This gear passes the drive from the second gear to the output gear in the gearbox of a robot vacuum's wheel. Two per robot, 1,000,000 a year. z runs from the motor's mounting face, mm.
- Turns on a fixed steel pin of 2, between a case floor at z 2 and a cover at z 12.8. The cover has a ring groove round the pin, radius 2.5 to 4.4 and 0.6 deep.
- Driven by a pinion at 16.2: module 0.6, 12 teeth, shift +0.3, z 8.4 to 12.55, PA6. Below that pinion is a wheel of radius 9.35, from z 4.8 to 8.4, to be cleared.
- Drives a gear at 17.2 on the other side: module 0.8, 31 teeth, shift −0.3, z 2.8 to 8.4, PA6.
- Output torque: 0.25 N m rated, 0.6 N m peak.
- Greased for life.

The distances settle the teeth: 2 × 16.2 / 0.6 − 12 = 42 for the wheel and 2 × 17.2 / 0.8 − 31 = 12 for the pinion. Shifts of −0.3 and +0.3 complement the mates.

At peak the output gear takes 0.6 N m / 12.4 mm = 48 N. Over 5.6 mm of tooth width, with a form factor of about 0.3, the pinion's roots see 48 / (5.6 × 0.8 × 0.3) = 36 MPa. Acetal carries that for short peaks, and it runs well against PA6.

Wheel and pinion are one injection moulding, so no joint has to pass the torque. The wheel lies at z 8.8 to 12.2. The pinion fills the space below down to z 2.25, and its tips clear the neighbouring wheel by 1 mm. The bore of 2.15 mm runs the full 10.3 mm, which keeps the gear upright on its pin.

A small lobe beside the hub takes the gate, so that its stub turns in the cover's groove and not on the running face.

The part in CadQuery (millimetres):

```python
"""Third gear."""

import math
import cadquery as cq

WHEEL_STAGES = ((0.5, 12, 27), (0.5, 13, 36), (0.6, 12, 42), (0.8, 12, 31))  # module, pinion, wheel: 56 to 1
SHIFT, BACKLASH = 0.3, 0.12  # profile shift; modules off each tooth
GEAR_BORE = 2.15
GEAR_ENDS = (2.25, 12.55)


def polar(r, degrees, about=(0, 0)):
    a = math.radians(degrees)
    return about[0] + r * math.cos(a), about[1] + r * math.sin(a)


def spur(module, teeth, shift, z0, z1):
    """Involute teeth of 20 degrees, each flank as one arc; a tooth points along +x."""
    pitch = module * teeth / 2
    base = pitch * math.cos(math.radians(20))
    tip, root = pitch + module * (1 + shift), pitch - module * (1.25 - shift)
    middle = (base + tip) / 2

    def involute(r):
        a = math.acos(base / r)
        return math.degrees(math.tan(a) - a)

    def half(r):
        thickness = math.pi / 2 + 2 * shift * math.tan(math.radians(20)) - BACKLASH
        return math.degrees(thickness / teeth) + involute(pitch) - involute(r)

    outline = cq.Workplane("XY", origin=(0, 0, z0)).moveTo(*polar(root, -half(base)))
    for k in range(teeth):
        a = 360 * k / teeth
        if k:
            outline = outline.lineTo(*polar(root, a - half(base)))
        outline = (
            outline.lineTo(*polar(base, a - half(base)))
            .threePointArc(polar(middle, a - half(middle)), polar(tip, a - half(tip)))
            .lineTo(*polar(tip, a + half(tip)))
            .threePointArc(polar(middle, a + half(middle)), polar(base, a + half(base)))
            .lineTo(*polar(root, a + half(base)))
        )
    return outline.close().extrude(z1 - z0)


PLANE_B = (8.8, 12.2)
GATE_R = 3.4


def gate_lobe(hub_d, r, z0, z1):
    """It takes the mould's gate off a hub's running face."""
    ra, rb, b = hub_d / 2 - 0.2, 0.9, (r, 0)
    open_ = math.degrees(math.acos((ra - rb) / r))
    return (
        cq.Workplane("XY", origin=(0, 0, z0))
        .moveTo(*polar(ra, open_))
        .threePointArc((-ra, 0), polar(ra, -open_))
        .lineTo(*polar(rb, -open_, b))
        .threePointArc((r + rb, 0), polar(rb, open_, b))
        .close()
        .extrude(z1 - z0)
    )


wheel_module, _, wheel_teeth = WHEEL_STAGES[2]
wheel_z = PLANE_B
pinion_module, pinion_teeth, _ = WHEEL_STAGES[3]
pinion_z = (GEAR_ENDS[0], PLANE_B[0])
foot = GEAR_ENDS[0]
length = GEAR_ENDS[1] - foot

hub = cq.Workplane("XY", origin=(0, 0, foot)).circle(4.8 / 2).extrude(length)
bore = cq.Workplane("XY", origin=(0, 0, foot)).circle(GEAR_BORE / 2).extrude(length)

result = (
    spur(wheel_module, wheel_teeth, -SHIFT, *wheel_z)
    .union(hub)
    .union(gate_lobe(4.8, GATE_R, wheel_z[1], GEAR_ENDS[1]))
    .union(spur(pinion_module, pinion_teeth, SHIFT, *pinion_z))
    .cut(bore)
)
```
